The user of a hand brace turns this ring with finger and thumb to choose forward, reverse or locked drive. It turns on a 15.85 mm shank and abuts the housing's end face, the datum, where the shank has a 0.8 mm root radius. Two sprung pawl tails, 7.9 mm wide, stand on opposite sides of the shank out to 7 mm from the datum; their corners reach 10.3 mm radius when both pawls engage, and pressing one tail in to about 8 mm radius frees its pawl. A fixed 4 mm pin, centred 16.5 mm from the datum, stands 2.5 mm out of the shank, square to both tails, and must limit the turn and keep the ring on. The fingers may be oily, the place damp; 10,000 a year.

Oily fingers need flats, so I start from 23.8 mm hexagon bar in free-cutting steel, which already has the grip. The corners are turned to 25.5 mm and the outer end tapers to 20.5 mm. It is chromed against damp.

A pocket 7.5 mm deep covers the tails. It is round at 10.3 mm radius, except on one side, where two even ramps rise to a crest at the 16 mm bore. With the crest midway between the tails, both sit at the foot of a ramp and hold the ring centred. Turned 72 degrees, the crest has just passed the near corner of one tail, which then holds the ring against its stop. The cam is case hardened, since the tails rub there. The wall over the pocket is 1.6 mm at the flats.

The far end has a notch 3.1 mm deep that gives the pin 72 degrees each way. Its floor behind the pin keeps the ring from sliding off.

The model, in CadQuery:

```python
"""Cam ring. z = 0 is its inner face, drawn 0.2 mm off the housing's end face, and +z points away from the housing.

BLOCK_END, STOP_PIN_X and RING_X are measured along the shank from the chuck's axis, which lies 21.5 mm inside that end face.
"""

from math import cos, radians, sin
import cadquery as cq

BLOCK_END = 21.5
SHANK_ROOT_R = 0.8  # under the ring
STOP_PIN_X = 38
STOP_PIN_D = 4
RING_X, RING_L, RING_FLAT_L = BLOCK_END + 0.2, 17.3, 12.5
RING_AF, RING_D, RING_END_D, RING_BORE = 23.812, 25.5, 20.5, 16  # from 15/16 inch hexagon bar
CAM_R, CAM_DEPTH = 10.3, 7.5  # pocket for the pawl tails
CAM_FOOT, CAM_CREST = 66, 2  # degrees from the crest's middle to each ramp's foot and top
RING_SWING = 72  # each way: the tail has dropped 0.3 behind the crest, and holds the ring on its stop
NOTCH_Z = STOP_PIN_X - STOP_PIN_D / 2 - 0.1 - RING_X


def polar(r, angle, about=(0, 0)):
    return about[0] + r * cos(radians(angle)), about[1] + r * sin(radians(angle))


def cam_ramp():
    """Foot, middle and top of the ramp on the +y side."""
    return polar(CAM_R, CAM_FOOT), polar((CAM_R + RING_BORE / 2) / 2, (CAM_FOOT + CAM_CREST) / 2), polar(RING_BORE / 2, CAM_CREST)


def cam_outline():
    """A round pocket, closed in on one side by two even ramps that meet in a crest at the bore."""
    foot, middle, top = cam_ramp()
    return (
        cq.Workplane("XY")
        .moveTo(*foot)
        .threePointArc(middle, top)
        .lineTo(top[0], -top[1])
        .threePointArc((middle[0], -middle[1]), (foot[0], -foot[1]))
        .threePointArc((-CAM_R, 0), foot)
        .close()
    )


def notch_outline():
    """The room that the stop pin sweeps as the ring turns."""
    ends = [polar(RING_D, s * RING_SWING, polar(STOP_PIN_D / 2, s * (RING_SWING + 90))) for s in (-1, 1)]
    return (
        cq.Workplane("XY", origin=(0, 0, NOTCH_Z))
        .polyline([(-STOP_PIN_D / 2 / sin(radians(RING_SWING)), 0), ends[0], (2 * RING_D, 0), ends[1]])
        .close()
    )


ring = (
    cq.Workplane("XZ")
    .polyline([
        (RING_BORE / 2 + SHANK_ROOT_R, 0), (RING_D / 2, 0), (RING_D / 2, RING_FLAT_L), (RING_END_D / 2, RING_L),
        (RING_BORE / 2, RING_L), (RING_BORE / 2, SHANK_ROOT_R),
    ])
    .close()
    .revolve(360, (0, 0, 0), (0, 1, 0))
)
ring = ring.intersect(cq.Workplane("XY").polygon(6, RING_AF / cos(radians(30))).extrude(RING_L))
ring = ring.cut(cam_outline().extrude(CAM_DEPTH))
ring = ring.cut(notch_outline().extrude(RING_L))

result = ring
```
